- Job: stop a flat 1.5 mm steel deck from sagging across its width. Three share the deck, at least 140 mm apart.
- Datum: the deck's underside, on its centreline. The deck rests on bars centred 181 mm to each side.
- The body's rim lies 3.5 mm below the deck and leaves a clear opening 334 mm wide. The part must hang inside it.
- Cables cross 16 mm below the deck.
- A 34 mm cable grommet sits with its centre 35 mm from the centreline of one stiffener.
- Load: 300 N at mid-width, taken by one stiffener.
- Place: inside a sealed body, dry.
- Quantity: 300 a year.

A 140 mm wide strip of bare deck has a second moment of only 39 mm4, so the part has to add depth. I fold a channel from 1.5 mm DC01, 30 mm wide and 12 mm deep, with its open side up. Its toes are stitch-welded to the deck, which closes it into a box of about 3,500 mm4.

With 300 N in the middle of the 362 mm span, the moment is 27 N m. That gives about 52 MPa and a sag of 0.4 mm.

The 12 mm depth leaves 4 mm above the cables, and the 30 mm width passes the grommet by 3 mm. At 326 mm long it clears the rim by 4 mm at each end. The bare deck between its ends and the bars gets no help from it, and has to be load-tested.

It is a laser-cut blank with two bends and no holes.

The model, in CadQuery:

```python
"""Deck stiffener. Its toes are stitch-welded to the deck, which closes the section."""

import cadquery as cq

SHEET = 1.5
BEND_R = 1.5
STIFFENER = (30, 326, 12)

width, length, height = STIFFENER

channel = (
    cq.Workplane("XY", origin=(0, 0, -height))
    .box(width, length, height, centered=(True, True, False))
    .edges("|Y and <Z")
    .fillet(BEND_R + SHEET)
)
inside = (
    cq.Workplane("XY", origin=(0, 0, SHEET - height))
    .box(width - 2 * SHEET, length, height - SHEET, centered=(True, True, False))
    .edges("|Y and <Z")
    .fillet(BEND_R)
)

result = channel.cut(inside)
```
